Two landing legs, one ahead of the other, carry a 40 kg drone equally. Each spans the aircraft from the left foot to the right. Design one that serves at both places.

- It bolts under a flat belly 230 mm above the ground with four M5 bolts: 48 mm to each side of the middle, in two rows 22 mm apart.
- Under each foot goes a rubber pad, 18 × 32 and 3 mm thick.
- Feet at least 600 mm apart over the outside, so that the aircraft does not tip on rough ground.
- Standing load 98 N a foot. A level touchdown at 1 m/s brings 5 J to each foot, with no lasting bend.
- A propeller behind has 98 mm of ground clearance; the leg may not use up more than 60 of it.
- Grass, mud, rain. 200 a year.

A leg that is its own spring needs no damper or pivot. Steel would be heavy, and a moulded composite leg costs handwork, so I choose 7075 plate, 6 mm thick. It is laser-cut in the soft O temper, bent at the feet, rolled at the shoulders and only then hardened to T6.

The bow is 696 mm over the feet and 227 high; the pads make up the rest. It is 62 mm wide at the belly and tapers to 36 at the feet, as bending fades outward. Standing, 98 N × 290 mm = 28.4 N m meet 306 mm³ between the bolt holes: 93 MPa.

If the bolts clamp it rigidly, a leg gives about 8.5 N/mm. Five joules then push the force to about 405 N, with 385 MPa at the bolts against a yield near 480, and a travel of 48 mm. But nothing holds the 96 mm between the left and right bolts. If that part bends freely too, a leg gives only about 6 N/mm: 360 N, 340 MPa and 60 mm of travel, all that the propeller can spare. So the first bow is bolted up and loaded with 360 N a foot before more are made; it must give less than 60 mm. Its feet stand on rollers for this, free to spread as on wet grass: on a dry floor the pads grip, and the leg seems far stiffer. A thicker leg would be stiffer and hit harder.

This alloy cracks in tight bends. The feet have an inside radius of 36 mm, six thicknesses, and the shoulders 120. Hardened plate this thick wants about eight thicknesses, 48 mm, and could crack at the feet; soft plate takes about three. Hence the bends come before the hardening. The quench can warp the bow, so it is trued straight afterwards, before it ages. Paint keeps wet mud off the metal.

CAD program (CadQuery, mm):

```python
"""Landing bow. Its top face, which lies against the belly, is at z = 0, and the feet are below; y = 0 is its rear edge."""

import math
import cadquery as cq

POD_Z = 380  # the fuselage's widest line and parting
SEAM = 0.075  # half the bond line between two half shells
HULL_DEPTH = 150
BOW_T, BOW_TOP, BOW_FOOT, BOW_R, BOW_FOOT_R, BOW_ANGLE, BOW_HALF, BOW_TOE = 6, 62, 36, 120, 36, 76, 348, 20
FOOT_PAD = (18, 32, 3)
BOW_BOLTS = [(x, y) for x in (-48, 48) for y in (10, 32)]


def pos(x, y, z):
    return cq.Location((x, y, z))


def turn(angle):
    return cq.Location((0, 0, 0), (0, 1, 0), angle)


def point(place, x, z):
    p = (place * pos(x, 0, z)).toTuple()[0]
    return p[0], p[2]


BOW_H = POD_Z - HULL_DEPTH - SEAM - FOOT_PAD[2]
BOW_TURN = math.radians(BOW_ANGLE)
BOW_LEG = (BOW_H - BOW_T - (BOW_R + BOW_T + BOW_FOOT_R) * (1 - math.cos(BOW_TURN))) / math.sin(BOW_TURN)
BOW_FLAT = BOW_HALF - BOW_TOE - (BOW_R + BOW_T + BOW_FOOT_R) * math.sin(BOW_TURN) - BOW_LEG * math.cos(BOW_TURN)
BOW_ARC = (BOW_R + BOW_T / 2) * BOW_TURN


def section(place, run):
    width = BOW_TOP + (BOW_FOOT - BOW_TOP) * min(run / (BOW_ARC + BOW_LEG), 1)
    points = [(0, 0, 0), (0, width, 0), (0, width, -BOW_T), (0, 0, -BOW_T)]
    return cq.Wire.makePolygon([cq.Vector(*p) for p in points], close=True).moved(place)


def shoulder(t):
    return pos(BOW_FLAT, 0, -BOW_R - BOW_T) * turn(BOW_ANGLE * t) * pos(0, 0, BOW_R + BOW_T)


ankle = shoulder(1) * pos(BOW_LEG, 0, 0)


def heel(t):
    return ankle * pos(0, 0, BOW_FOOT_R) * turn(-BOW_ANGLE * t) * pos(0, 0, -BOW_FOOT_R)


bend = cq.Solid.makeLoft([section(shoulder(k / 8), BOW_ARC * k / 8) for k in range(9)])
leg = cq.Solid.makeLoft([section(shoulder(1), BOW_ARC), section(ankle, BOW_ARC + BOW_LEG)], True)
foot = (
    cq.Workplane("XZ")
    .moveTo(*point(ankle, 0, 0))
    .threePointArc(point(heel(0.5), 0, 0), point(heel(1), 0, 0))
    .lineTo(*point(heel(1), BOW_TOE, 0))
    .lineTo(*point(heel(1), BOW_TOE, -BOW_T))
    .lineTo(*point(heel(1), 0, -BOW_T))
    .threePointArc(point(heel(0.5), 0, -BOW_T), point(ankle, 0, -BOW_T))
    .close()
    .extrude(-BOW_FOOT)
)

bow = (
    cq.Workplane("XY")
    .rect(BOW_FLAT, BOW_TOP, centered=False)
    .extrude(-BOW_T)
    .union(bend)
    .union(leg)
    .union(foot)
    .mirror("YZ", union=True)
)

result = cq.Workplane(obj=bow.val()).pushPoints(BOW_BOLTS).hole(2 * 2.75, BOW_T)
```
